We need a short column for the inside of a machine frame. It props the bed's support and also holds one end of the electrical backplate.

Requirements, with heights from the column's lower end:
- It stands between two horizontal steel tubes, 63.5 wide, whose facing sides are 494 apart.
- Compression of up to 1,000 N.
- The backplate lies against its right-hand face and is held by two M4 screws on the column's centre line, at 36.5 and 436.5. Plate and equipment weigh about 20 kg, shared by two columns.
- The back of that face can't be reached once the frame is together.
- Dry cabinet, indoors.
- 120 a year.

Compression hardly matters here: a 63.5 square tube with a 2 mm wall has 482 mm² of section, so 1,000 N is 2 MPa. The size follows the tubes above and below, so that the walls line up for welding. Mild steel, sawn square to 494, is all the forming it needs.

The backplate's screws need threads in a wall that is too thin to tap and closed from behind. Two 6.1 mm holes on the centre line, 400 apart, take M4 rivet nuts set from outside. A 0.5 mm chamfer at each mouth sinks the nut's head, so the plate lies flat on the tube. The holes are in one face only; the other three stay plain.

CAD program (FreeCAD, mm):

```python
"""Panel upright, drawn lying along x about its middle: its lower end is at x = -247, and the backplate's face is the underside, z = -31.75."""

import FreeCAD as App
import Part
from FreeCAD import Vector

Z = Vector(0, 0, 1)


def pair(size, centre=0):
    """Two values, size apart."""
    return centre - size / 2, centre + size / 2


RIVET_NUT = {4: dict(hole=6.1, grip=2, length=10.5)}
LEAD_IN = 0.5
FRAME_FOOT = 90
TUBE = 63.5
WALL = 2
BASE_Z = FRAME_FOOT + TUBE / 2
BED_Z = 725
BED_T = 12
SHIM_T = 2
GIRDER_TOP = BED_Z - BED_T - SHIM_T
GIRDER_Z = GIRDER_TOP - TUBE / 2
BACKPLATE_Z = 390
BACKPLATE_ZS = pair(400)


def seat(shape, points, way, d, depth):
    """A bore that locates something, with a lead-in."""
    for p in points:
        shape = shape.cut(Part.makeCylinder(d / 2, depth, p, way))
        shape = shape.cut(Part.makeCone(d / 2 + LEAD_IN, d / 2, LEAD_IN, p, way))
    return shape


def rounded_bar(length, w, h, r):
    """A bar along x about the origin, its long edges rounded."""
    bar = Part.makeBox(length, w, h, Vector(-length / 2, -w / 2, -h / 2))
    long_edges = [e for e in bar.Edges if abs(e.BoundBox.XLength - length) < 0.01]
    return bar.makeFillet(r, long_edges)


length = GIRDER_Z - BASE_Z - TUBE
w = TUBE
h = TUBE
wall = WALL
nuts = [Vector(BACKPLATE_Z + z - (GIRDER_Z + BASE_Z) / 2, 0, -h / 2) for z in BACKPLATE_ZS]

outside = rounded_bar(length, w, h, 2 * wall)
inside = rounded_bar(length + 2 * wall, w - 2 * wall, h - 2 * wall, wall)
part = outside.cut(inside)
part = seat(part, nuts, Z, RIVET_NUT[4]["hole"], 2 * wall)

result = part
Part.show(result)
```
